In a microscope's illuminator, a motor must bring one of six light stops into the beam to suit the objective and contrast in use.

- Stops: round, 10, 7, 5, 3 and 2 mm; and a ring open from 18 to 24 mm with a dark middle.
- It turns in a round recess, 90 across and 12 deep, about the motor's axis. The stops' plane lies 1 mm off the recess floor.
- Seen from the open side, the beam's axis is 30 mm from the motor's, at −45° from horizontal.
- Motor shaft: 4 mm with a flat 0.5 deep, ending 11 mm from the floor; 0.1 N m, 600°/s, with encoder.
- An inductive M8 sensor at radius 38 and 105° finds the home position. Its face stands 0.5 mm off the floor.
- A 5 mm hole for a hex key comes in from straight above, 7 mm from the floor.
- Yearly need: 25.

Six stops on one disc need a single motor, and at 600°/s the next one arrives in 60 / 600 = 0.1 s. The disc and its hub are milled from 6061 plate in one piece. Black anodising keeps the light that the stops block from being thrown back into the beam.

- **Disc:** 88 across and 2 thick, with 1 mm of air to the recess all round. The stops lie 60° apart at radius 30, so the 24 mm ring still has 2 mm of metal outside it.
- **Ring:** three curved slots, 3 wide. The dark middle hangs on three spokes, 1.4 mm at their narrowest, so that they hide little of the light.
- **Home mark:** an 8 mm hole at radius 38. It faces the sensor when the 10 mm stop is in the beam. The ring's slots reach out to radius 42, so they pass the sensor too and take up to nearly half of the metal from before its face: this may give a second signal, about 150° from the mark. If the mark lay opposite the ring, the two gaps would follow each other at 180° either way and couldn't be told apart; here they follow at about 150° and 210°. The programmer of the motor's control is therefore asked for a homing run of a whole turn, measured by the motor's encoder. If one gap shows, it is the mark, which takes all the metal from before the sensor. If two show, the mark is the one that the other follows after about 150°, not 210°, as the disc turns clockwise seen from the open side.
- **Hub:** 14 across and 10 long, reamed 4 mm. An M3 set screw 6 mm up bears on the shaft's flat, in line with the key hole.

CAD program (OpenSCAD, mm):

```openscad
// Aperture turret. Five round stops suit the objectives' pupils; the sixth is the darkfield ring, whose middle hangs on three spokes.
// Built about the motor's axis. z = 0 is the disc's face toward the recess floor, 1 mm off it; z points to the open side, and seen from there x points right and y up.

$fn = 192;
eps = 0.01;

INDEX_BARREL = 8;  // diameter
APERTURES = [10, 7, 5, 3, 2];
DARKFIELD_RING = [18, 24];  // the ring is that of the objectives' channels
DARKFIELD_SPOKE = 24;  // degrees across a spoke, between the centres of its slots' round ends
APERTURE_DISC = [88, 2];  // diameter and thickness
APERTURE_HUB = [14, 10];  // diameter and height
APERTURE_AT = [30, -45];  // radius and angle of the light's axis
APERTURE_MARK = [38, 105];  // radius and angle of the index mark; not opposite the ring, which the sensor may see too
APERTURE_SET_SCREW = [3, 6];  // diameter and height of its axis
SHAFT = 4;

// The two places that lie half to each side of the middle.
function pm(half, middle = 0) = [middle - half, middle + half];

function polar(radius, angle) = [radius * cos(angle), radius * sin(angle)];

function circle_of(count, across, start = 45) =
    [for (k = [0 : count - 1]) polar(across / 2, start + 360 * k / count)];

// A hole up through a plate that stands on z = 0.
module drill(d, at, depth) {
    translate([at[0], at[1], -eps])
        cylinder(d = d, h = depth + 2 * eps);
}

// A round-ended stroke between two radii, from one angle to another.
module curved_stroke(radii, start, end) {
    steps = 48;
    angles = [for (i = [0 : steps]) start + (end - start) * i / steps];
    polygon(concat(
        [for (a = angles) polar(radii[1], a)],
        [for (i = [steps : -1 : 0]) polar(radii[0], angles[i])]
    ));
    for (a = [start, end])
        rotate(a)
            translate([(radii[0] + radii[1]) / 2, 0])
                circle(d = radii[1] - radii[0]);
}

module turret() {
    thick = APERTURE_DISC[1];
    count = len(APERTURES);
    places = circle_of(count + 1, 2 * APERTURE_AT[0], APERTURE_AT[1]);

    difference() {
        union() {
            cylinder(d = APERTURE_DISC[0], h = thick);
            cylinder(d = APERTURE_HUB[0], h = APERTURE_HUB[1]);
        }
        for (k = [0 : count - 1])
            drill(APERTURES[k], places[k], thick);

        // the darkfield ring
        translate([places[count][0], places[count][1], -eps])
            linear_extrude(height = thick + 2 * eps)
                for (k = [0 : 2]) {
                    ends = pm(60 - DARKFIELD_SPOKE / 2, 120 * k);
                    curved_stroke(DARKFIELD_RING / 2, ends[0], ends[1]);
                }

        drill(INDEX_BARREL, polar(APERTURE_MARK[0], APERTURE_MARK[1]), thick);  // the index sensor's mark
        drill(SHAFT, [0, 0], APERTURE_HUB[1]);

        // the set screw's hole, from the shaft's axis out along +y
        translate([0, 0, APERTURE_SET_SCREW[1]])
            rotate([-90, 0, 0])
                cylinder(d = APERTURE_SET_SCREW[0], h = APERTURE_HUB[0] / 2 + eps);
    }
}

turret();
```
